A rover's wheel motor sits in a 28 mm square tube with a 22.5 mm bore, so the wall is only 2.75 mm at the middle of each face, and the motor has 0.25 mm of air round it. A dent would jam it. Please stiffen the two faces that meet at the tube's upper edge, between the arm and the wheel.

Measure x outward from the arm's side face, and the rest from the axle. M2.5 studs stand 11.5 mm out of the tube: two on the first face at x 27, 11 mm either side of the axle, and one on the second face at x 18, 11 mm from the axle towards the shared edge. Seen from the arm towards the wheel, the second face is a quarter turn clockwise from the first. The studs are screwed in after your part is on the tube. From x 23 outward the wheel's rim turns round all this with an inside radius of 30 mm. Expect stones and sand. Ten a year of this hand.

Two thin faces meeting at an edge call for an angle. I saw 32 mm off a 30 x 20 x 1.5 mm section in 6063-T6 and drill three 2.9 mm holes, with no other work. The angle goes on first and the studs are screwed in through its holes; it could not pass over studs already standing on both faces.

The 30 mm leg covers the whole of the first face. The 20 mm leg reaches 4.5 mm past the middle of the second, so both thin lines of wall are backed. The piece starts 1 mm clear of the arm and ends at x 33.

The rim limits the height. With 1.5 mm of thickness the angle's corner is 15.5 x √2 = 21.9 mm from the axle, well inside 30 mm. The stud tips come nearest, at 28.3 mm. The plate also leaves 10 mm of stud for a nut. All three studs lie within 9 mm along the tube, so this stiffens the walls against knocks and adds little to the tube's bending strength.

CAD program (OpenSCAD, mm):

```openscad
/*
Motor bracket A. An angle on the tube's upper edge; it stiffens the bored length between arm and wheel.

x runs outward from the angle's inner end, 1 mm clear of the arm's side face; y and z run from the axle out of the first and the second face.
ARM_X, BRACKET_X, BRACKET_BOLT_X and TOP_BOLT_X count from the rover's middle, where the arm's side face is at 110.
*/

$fn = 96;

CLEAR = 2.9;  // M2.5
TUBE = 28;
BOLT_OFF = 11;
BRACKET_BOLT_X = 137;
TOP_BOLT_X = 128;
BRACKET_X = 111;
BRACKET_L = 32;
BRACKET_W = 30;
BRACKET_H = 20;
BRACKET_T = 1.5;

FACE_BOLTS = [[BRACKET_BOLT_X, BOLT_OFF], [BRACKET_BOLT_X, -BOLT_OFF]];
TOP_BOLTS = [[TOP_BOLT_X, BOLT_OFF]];

edge = TUBE / 2 + BRACKET_T;
eps = 0.01;

module hole(d, depth) {
    translate([0, 0, -eps])
        cylinder(d = d, h = depth + 2 * eps);
}

module angle_profile() {
    translate([edge - BRACKET_T, edge - BRACKET_W])
        square([BRACKET_T, BRACKET_W]);
    translate([edge - BRACKET_H, edge - BRACKET_T])
        square([BRACKET_H, BRACKET_T]);
}

difference() {
    rotate([90, 0, 90])
        linear_extrude(BRACKET_L)
            angle_profile();

    for (p = FACE_BOLTS)
        translate([p[0] - BRACKET_X, edge, p[1]])
            rotate([90, 0, 0])
                hole(CLEAR, BRACKET_T);

    for (p = TOP_BOLTS)
        translate([p[0] - BRACKET_X, p[1], edge - BRACKET_T])
            hole(CLEAR, BRACKET_T);
}
```
